At four corners of a rack, a beam half stands 2 mm away from the upright's face that it is screwed to. This part fills that gap, stays on the beam half for good, and locates the beam on the upright. Measured from the upright's inner edge (x) and its end (z), two M8 screws pass through at (51, 17) and (10, 40), and the upright has 8.4 mm locating holes, 2 mm deep, at (51, 40) and (10, 17). The beam half reaches at least x = 61, and z = 52.5; a foot plate occupies the space up to z = 6. The joint carries 168 N m in the plane of the face, of which the screws' friction holds 110. The rack stands indoors, and 8,000 of these are needed a year.

Friction leaves 58 N m to be carried positively. The two locating holes are 47 mm apart, so each locator takes 58 / 0.047 = 1.2 kN. I push the locators out of the plate itself: 8 mm pegs, half-sheared by 1.2 mm. They bear at 1,234 / (8 × 1.2) = 129 MPa, and the 0.8 mm ring that still joins them to the plate shears at about 60 MPa, both modest for S235. Loose dowels would be extra pieces to press in.

The plate is 2 mm thick, to match the gap, and 61 x 43 mm, which spreads the clamping over the joint and starts 1 mm above the foot plate. The screws pass through 9 mm holes. At 8,000 a year one die pierces, half-shears and blanks it, with 2 mm corner radii. Two spot welds fix it to the beam half, and the two are powder coated together.

The model, in CadQuery:

```python
"""Packer. Spot welded to an inner beam half: carries its pegs, and brings both mounting faces into one plane.

Origin: the upright's inner edge, 7 mm from its end, on the face that bears on the upright. Y runs along the brief's z, and the pegs point to -Z.
"""

import cadquery as cq

T = 2
R = 2  # of this plate's corners, and inside the upright's bends
BEND = R + T  # what a bend takes of each leg
M8_CLEAR = 9
PEG_D = 8
PEG_H = 1.2
OPENING = 451
POST_FACE = 66  # reaches in to the 19 inch opening
HALF_W = OPENING / 2 + POST_FACE
SEAT_T = 6
SEAT_L = 38
SEAT_ROOM = 1  # between the foot plate and this one
BEAM_H = 50
CORNER_XS, CORNER_ZS = (HALF_W - 15, OPENING / 2 + 10), (17, 40)  # from the rack's middle, and from the upright's end
CORNER_HOLES = list(zip(CORNER_XS, CORNER_ZS))  # two M8 screws on one diagonal
CORNER_PEGS = list(zip(CORNER_XS, CORNER_ZS[::-1]))  # two pegs on the other set the frame square and keep it so
BASE_END = HALF_W - BEND - 1  # clear of the upright's inside radius
BASE_NOTCH = (HALF_W - T - SEAT_L - SEAT_ROOM, SEAT_T + SEAT_ROOM)  # where the base beam is cut away, clear of the foot plate
PACKER_SIZE = (BASE_END - OPENING / 2, BEAM_H - BASE_NOTCH[1])
PACKER_HOLES, PACKER_PEGS = ([(x - OPENING / 2, z - BASE_NOTCH[1]) for x, z in points] for points in (CORNER_HOLES, CORNER_PEGS))

packer = (
    cq.Workplane("XY")
    .box(*PACKER_SIZE, T, centered=False)
    .edges("|Z")
    .fillet(R)
    .copyWorkplane(cq.Workplane("XY", origin=(0, 0, T)))
    .pushPoints(PACKER_HOLES)
    .hole(M8_CLEAR)
    .pushPoints(PACKER_PEGS)
    .circle(PEG_D / 2)
    .cutBlind(-PEG_H)
    .copyWorkplane(cq.Workplane("XY"))
    .pushPoints(PACKER_PEGS)
    .circle(PEG_D / 2)
    .extrude(-PEG_H)
)

result = packer
```
